A rover's frame has a long upper bar on each side. Positions are along its centre line from the rocker pivot, rearward positive.

- It runs from -283 to 383 mm and joins 20 mm square bars permanently.
- At the front it meets a cross bar of its own outside size in a square corner.
- Bars meet its inner side at -91, 91 and 373, its outer side at -91 and 91, and its underside at -273, -91, 91 and 373.
- Plugs of 12 mm diameter and 20 mm length pass through it: upright at -211, -163 and 55, and level across it at -30 and 30.
- The arm presses down with 95 N at -205. A stop buffer strikes upward at 55, with 1.4 kN when both sides share the blow and 2.7 kN at worst.
- Two are needed a year, one for each side.

The neighbours are 20 mm square, so I take the same outside size and every joint closes flush. Stock 6063-T6 tube with 3 mm walls is sawn and drilled, then welded.

The buffer decides the wall. With a shared blow, and clamped at the bars at -91 and 91, the rail sees about 32 N m at the nearer one. Over some 995 mm³ that is about 33 MPa, against roughly 65 MPa beside a weld. In a 1.5 mm wall, with some 630 mm³, a blow on one side alone would give about 100 MPa, half as much again as the metal bears there, and the rail would yield. The 3 mm wall brings that blow down to about 63 MPa. That leaves little in hand, so the stop still has to be tested. The arm is the lesser load: as a plain cantilever from -91, 95 N x 114 mm gives 11 MPa.

The front end is mitred at 45 degrees, which closes the tube against its cross bar. All plug holes go through both walls. That holds each plug at both ends, and it lets one part serve left and right by turning it over.

The part in CadQuery (millimetres):

```python
"""Upper rail."""

import cadquery as cq

BAR, BAR_WALL, BAR_R = 20, 3, 1.5  # the wall bears a blow on one side's buffer alone
SLEEVE_D = 12
NOSE_X, TAIL_X = -283, 383
ARM_SCREW_X = (-211, -163)
CHEEK_SCREW_X = 30  # through the rails
BUFFER_X = 55

bar = (
    cq.Workplane("YZ", origin=(NOSE_X, 0, 0))
    .rect(BAR, BAR)
    .extrude(TAIL_X - NOSE_X)
    .edges("|X")
    .fillet(BAR_R)
)
bore = (
    cq.Workplane("YZ", origin=(NOSE_X, 0, 0))
    .rect(BAR - 2 * BAR_WALL, BAR - 2 * BAR_WALL)
    .extrude(TAIL_X - NOSE_X)
)

# the nose is mitred at 45 degrees
mitre = (
    cq.Workplane("XY")
    .polyline(
        [
            (NOSE_X - BAR, 1.5 * BAR),
            (NOSE_X - BAR, -1.5 * BAR),
            (NOSE_X + 2 * BAR, -1.5 * BAR),
        ]
    )
    .close()
    .extrude(BAR, both=True)
)

screw_holes = (
    cq.Workplane("XY")
    .pushPoints([(x, 0) for x in (*ARM_SCREW_X, BUFFER_X)])
    .circle(SLEEVE_D / 2)
    .extrude(BAR, both=True)
)
cheek_holes = (
    cq.Workplane("XZ")
    .pushPoints([(-CHEEK_SCREW_X, 0), (CHEEK_SCREW_X, 0)])
    .circle(SLEEVE_D / 2)  # for the level plugs
    .extrude(BAR, both=True)
)

result = bar.cut(bore).cut(mitre).cut(screw_holes).cut(cheek_holes)
```
